Below a regulator's valve, this part whirls the incoming air so that water flies to the bowl wall (Ø43.3 mm), and leads filtered air back up inside to a valve that opens 49 mm². In mm from the end face of the body's boss, it fits an M22 × 1.5 thread reaching up 10.5; guides the valve's Ø11.8 tail, whose O-ring needs a Ø12 bore from +3 to +6.5, under a flange that drops to +9; carries a Ø10.6, 30 N return spring at −9; and holds a Ø28 filter tube with its top at −22, clamped by a baffle with an M8 × 1.25 internal thread from −21 to −39. Outlet air fills the space under the tail while supply air, 1.5 MPa at proof, surrounds it; it's wet, 0 to 60 °C, and 100,000 are made yearly.

Everything hangs from the M22 thread, so one acetal moulding combines thread, vanes, cup and post. Acetal doesn't swell much in water and gives the valve's O-ring a smooth bore.

Sixteen vanes at 45° reach Ø42.6 mm, 0.35 mm short of the bowl. Each covers 4.5 mm of a 6.1 mm pitch at its root, so none overlaps the next and the mould opens straight.

The cup for tail and spring hangs on four spokes inside the threaded spigot. Between them about 59 mm² stays open for clean air, a fifth more than the valve's 49 mm². At proof with no outlet pressure, the cup is pushed with 113 mm² × 1.5 MPa = 170 N. The spokes have 32 mm² in shear, so they see about 5 MPa.

A recess 2 mm deep centres the filter tube. The post is cored to Ø4.3 mm to keep its wall even, and a 9 mm hexagon on it takes the tightening socket.

The part in CadQuery (millimetres):

```python
"""Air guide."""

from math import radians, tan
import cadquery as cq

DRAFT = 0.6  # degrees: on mouldings
TAPER = 2 * tan(radians(DRAFT))  # of a diameter, over 1 mm
PLAY = 0.3  # between mouldings
PORT_Z = 137.5
BOSS_END = -22.5
GUIDE_THREAD = 22
GUIDE_Z, GUIDE_D, GUIDE_L = PORT_Z + BOSS_END, 31, 24
SPIGOT_L, SPIGOT_BORE, GUIDE_WALL = 8, 17.2, 2.5
CUP_D, CUP_BORE, CUP_SEAL, CUP_FLOOR = 14.4, 12, 1.5, -9  # takes the poppet's tail, in a straight bore, and its spring
VANES, VANE_D, VANE_H, VANE_T = 16, 42.6, 3, 1.5  # at 45 degrees
VANE_SECTION = [(s * (VANE_H + t) / 2, (s - 1) * VANE_H / 2) for s in (-1, 1) for t in (VANE_T, -VANE_T)]
POST_D = 8
POST_SCREWED = 18
POST_CORE, POST_END, POST_AF = 4.3, -37, 9  # a socket on its hexagon tightens the guide
HEX_L = 6
ELEMENT_Z = 61
ELEMENT_D = 28
ELEMENT_L = 32


def turned(*corners):
    """Revolves a half section about z; a corner is (diameter, z)."""
    half = cq.Workplane("XZ").polyline([(d / 2, z) for d, z in corners]).close()
    return half.revolve(360, (0, 0, 0), (0, 1, 0))


seat, foot = ELEMENT_Z + ELEMENT_L - GUIDE_Z, GUIDE_D - TAPER * GUIDE_L
bore, web = foot - 2 * GUIDE_WALL, CUP_FLOOR - 2
bore_top = bore + TAPER * seat

guide = (
    turned((SPIGOT_BORE + PLAY, SPIGOT_L), (GUIDE_THREAD, SPIGOT_L), (GUIDE_THREAD, 0), (GUIDE_D, 0), (GUIDE_D, -VANE_H), (foot, -GUIDE_L),
           (ELEMENT_D + PLAY, -GUIDE_L), (ELEMENT_D + 0.2, seat), (bore, seat), (bore_top, -GUIDE_WALL),
           (SPIGOT_BORE + PLAY, -GUIDE_WALL), (SPIGOT_BORE, 0))
    .edges("%CIRCLE")
    .filter(lambda e: abs(e.radius() - bore_top / 2) < 0.01)
    .fillet(1)
)

# spokes carry cup and post; clean air rises between them
spokes = (
    cq.Workplane("XY")
    .polarArray((CUP_D + SPIGOT_BORE) / 4, 0, 360, 4)
    .rect((SPIGOT_BORE - CUP_D) / 2 + 1, 1.8)
    .extrude(2.2, both=True, taper=DRAFT)
)

post = turned((POST_CORE, POST_END), (POST_D, POST_END), (POST_D, POST_END + POST_SCREWED), (POST_D + 0.2, web), (CUP_D - PLAY, web),
              (CUP_D, 0), (CUP_D - 0.2, SPIGOT_L), (CUP_BORE + 0.6, SPIGOT_L), (CUP_BORE, SPIGOT_L - 1), (CUP_BORE, CUP_SEAL),
              (CUP_BORE - 0.6, CUP_FLOOR), (0, CUP_FLOOR), (0, web), (POST_CORE - 0.6, web))

# the hexagon has corners on x, turned down
hexagon = (
    cq.Workplane("XY", origin=(0, 0, web))
    .polygon(6, POST_AF, circumscribed=True)
    .extrude(-HEX_L, taper=DRAFT)
    .intersect(turned((POST_CORE, web), (POST_AF + 1, web), (POST_AF + 1 - TAPER * HEX_L, web - HEX_L), (POST_CORE, web - HEX_L)))
    .rotate((0, 0, 0), (0, 0, 1), 30)
)

vane = (
    cq.Workplane("YZ", origin=(GUIDE_D / 2 - 1, 0, 0))
    .polyline(VANE_SECTION)
    .close()
    .extrude(VANE_D)
    .intersect(cq.Workplane("XY").circle(VANE_D / 2).extrude(-VANE_H))
)

result = guide.union(spokes).union(post).union(hexagon)
for i in range(VANES):
    result = result.union(vane.rotate((0, 0, 0), (0, 0, 1), i * 360 / VANES))
```
